The intake of a large fan has a wire guard, and this ring is its outer frame.
- Intake: spun and welded steel, 944 mm inside, with a straight band at its mouth. As welded it may be out of round by up to 2 mm either way.
- Eight M6 screws come from outside through the band, 13 mm behind its edge, evenly spaced. There is no room for nuts inside.
- The guard has 24 radial spokes of mild steel, 3 mm thick. They are 20 mm deep at their ends, from 4 to 24 mm behind the edge, and are fixed to the ring. The first screw is midway between two spokes.
- A person may lean on the guard with 500 N.
- The guard comes off for work on the fan.
- 40 a year.

The screws come from outside and find no nut, so the ring itself holds the thread. That asks for 6 mm of steel, one diameter of M6. The load doesn't: 500 N over eight screws is about 63 N each.

I cut a strip of S235 by laser, roll it, weld the seam and tap the eight holes. Mild steel takes the spokes' welds well. The strip is 24 mm wide, so the 20 mm spokes land on it with room for their welds, and the screws sit at its middle. Each is half-way between two spokes, away from the weld heat.

Two welded rings never match. I make this one 937.8 mm outside, which leaves a gap of 3.1 mm all round. A washer at each screw fills it, picked from 1 to 5 mm to suit the place. A close-fitting ring would jam wherever the intake is out of round.

The part in CadQuery (millimetres):

```python
"""Guard rim. x is the fan's axis and runs into the intake, here called the bell, whose edge lies at x = -399."""

import cadquery as cq

BELL_R = 472
BELL_X = -399
RIM_WASHER_T = 3  # picked from 1 to 5 to suit the welded guard and bell
RIM_T = 6
RIM_W = 24
RIM_SCREWS = 8

RIM_X, RIM_R = BELL_X + 1, BELL_R - RIM_T - RIM_WASHER_T - 0.1
RIM_HOLES = [(RIM_X + RIM_W / 2, 7.5 + 360 * n / RIM_SCREWS) for n in range(RIM_SCREWS)]


def radial(x, angle, r):
    """A workplane facing outward at radius r, at that angle from y toward z."""
    plane = cq.Plane(origin=(x, 0, 0), xDir=(1, 0, 0), normal=(0, 0, 1))
    return cq.Workplane(plane.rotated((angle - 90, 0, 0))).workplane(offset=r)


def rolled(r, t, limits):
    """A rolled and seam-welded cylinder along x."""
    return (
        cq.Workplane("YZ", origin=(limits[0], 0, 0))
        .circle(r + t)
        .circle(r)
        .extrude(limits[1] - limits[0])
    )


rim = rolled(RIM_R, RIM_T, (RIM_X, RIM_X + RIM_W))
for x, angle in RIM_HOLES:
    rim = rim.cut(radial(x, angle, RIM_R + RIM_T).circle(6 / 2).extrude(RIM_T + 1, both=True))

result = rim
```
